A lift unit with its load hanging off the left side stands on two rails. This is the left one; it lies on the host's floor. Distances are from its front end.

- Three 40 mm square posts stand on it, with their middles at 20, 290 and 570 mm. Three 40 mm square cross members meet its right side at the same places, level with its middle.
- Each of these has an M8 button screw in its end, with a 25 × 16 × 2.5 mm connector plate made to slide in an 8 mm profile slot. A 5 mm hex key must reach every screw along its axis.
- A foot bolts to the front end with one M8, 20 mm above the floor.
- The host's M8 floor bolt comes at 527 mm. Its 13 mm head must not stand proud.
- If the lift jams, the posts pull up with 12 kN in all, and the floor bolt holds about 10 kN of it.
- 300 a year.

The posts and cross members expect an 8 mm slot, so the rail is a 590 mm length of 40 × 40 slotted profile in 6063-T6. It is bought anodised, then sawn, drilled and tapped.

The end screws sit hidden inside the slots. I drill 7 mm holes right through, level ones at 20, 290 and 570 mm for the cross members and an upright one at 20 mm for the front post, so the 5 mm key reaches each screw from the far side.

At 527 mm a 9 mm hole takes the floor bolt. A 14 mm drill opens the slot's lips above it, so the head drops in and bears on the slot's floor. That face is (13² − 9²) × π/4 = 69 mm², so 10 kN presses on it with about 150 MPa. This is close to what the alloy stands, and I accept it for a jam only.

The other two posts can't hang on the slot's lips, which wouldn't stand a jam. The posts at 290 and 570 mm pull with about 6 kN each, so 3 kN on each lip, which hangs on a skin 1.6 mm thick and 3.9 mm wide. Even if 50 mm of skin shares it, twice the plate's length, that is 3000 × 3.9 / (50 × 1.6² / 6) = about 550 MPa, and the alloy yields near 200 MPa. So the upright holes at these two places are 9 mm, and a 14 mm drill opens the lower lips, as it does the upper ones at 527 mm. A low-head M8 × 45 cap screw (DIN 7984), which takes the 5 mm key and has a 13 mm head, goes up through the core and 17 mm into each post, in place of the button screw and plate, and the jam's pull presses its head on the core with 6000 / 69 = 87 MPa. It goes in before the rail is laid on the floor, and after the cross member's screw is tight, because it blocks the level key hole. I ask the posts' designer to leave the button screw and plate off these two posts and to tap their lower ends at least 20 mm deep.

The opened lips weaken the rail at 290 mm, where a jam bends it most. The foot holds the 2.2 kN that the floor bolt doesn't, and the holes leave a section modulus of about 3200 mm³, so the stress is 2200 × 290 / 3200 = about 200 MPa. That is where the alloy starts to yield. I accept it for a jam only, and after one the rail must be checked for a bend.

The front end has an M8 thread 15 mm deep in the core for the foot. The rear end stays plain because nothing bolts there.

The model, in CadQuery:

```python
"""Left base rail, along z from its front end. Its top faces -Y and its right side +X."""

import cadquery as cq

TAP_DRILL = {3: 2.5, 4: 3.3, 5: 4.2, 6: 5, 8: 6.8, 10: 8.5}
CLEAR = {3: 3.4, 4: 4.5, 5: 5.5, 6: 6.6, 8: 9, 10: 11}  # ISO 273 medium
P, P_CORNER, P_SKIN, P_VOID = 40, 3, 1.6, 6.7
H = P / 2
SLOT, LIP, LIP_LAND, SLOT_ROOM, SLOT_FLOOR, CORE = 8.2, 4.5, 12.4, 20.2, 13.2, 7.8
KEY_HOLE, HEAD_HOLE, HEAD_DEPTH, SHORT_THREAD = 7, 14, 8, 15  # two diameters, then two depths
LENGTH, TOWER_Y = 590, 270
NOSE, FRONT, REAR = H, TOWER_Y + H, LENGTH - H
ANCHOR_Y = 527  # an M8 floor anchor through each base rail, under the tower


def profile_section():
    """40 x 40, with its core hole and corner voids, before the slots."""
    void = H - P_SKIN - P_VOID
    pitch = 2 * void + P_VOID
    return (
        cq.Sketch()
        .rect(P, P)
        .vertices()
        .fillet(P_CORNER)
        .reset()
        .rarray(pitch, pitch, 2, 2)
        .rect(P_VOID, P_VOID, mode="s")
        .reset()
        .circle(TAP_DRILL[8] / 2, mode="s")
    )


def profile(length):
    """A length along z, with a slot in each side."""
    half = [(SLOT / 2, H), (SLOT / 2, H - LIP), (LIP_LAND / 2, H - LIP), (LIP_LAND / 2, H - P_SKIN), (SLOT_ROOM / 2, H - P_SKIN),
            (SLOT_ROOM / 2, CORE + (SLOT_ROOM - SLOT_FLOOR) / 2), (SLOT_FLOOR / 2, CORE)]
    slot = cq.Workplane("XY").polyline(half + [(-x, y) for x, y in half[::-1]]).close().extrude(length)
    bar = cq.Workplane("XY").placeSketch(profile_section()).extrude(length)
    for turn in (0, 90, 180, 270):
        bar = bar.cut(slot.rotate((0, 0, 0), (0, 0, 1), turn))
    return bar


# each side's plane has its x along the rail
left = cq.Workplane("ZY", origin=(-H, 0, 0))
top = cq.Workplane("ZX", origin=(0, -H, 0)).transformed(rotate=(180, 0, 0))
bottom = cq.Workplane("ZX", origin=(0, H, 0))

result = (
    profile(LENGTH)
    # M8 thread in the front end
    .faces("<Z").workplane(origin=(0, 0, 0)).hole(8, SHORT_THREAD)
    # holes for a hex key
    .copyWorkplane(left).pushPoints([(z, 0) for z in (NOSE, FRONT, REAR)]).hole(KEY_HOLE)
    .copyWorkplane(bottom).pushPoints([(NOSE, 0)]).hole(KEY_HOLE)
    # sunk M8 screws
    .copyWorkplane(top).pushPoints([(ANCHOR_Y, 0)]).cboreHole(CLEAR[8], HEAD_HOLE, HEAD_DEPTH)
    # from below, the rear two posts' screws bear on the core
    .copyWorkplane(bottom).pushPoints([(FRONT, 0), (REAR, 0)]).cboreHole(CLEAR[8], HEAD_HOLE, HEAD_DEPTH)
)
```
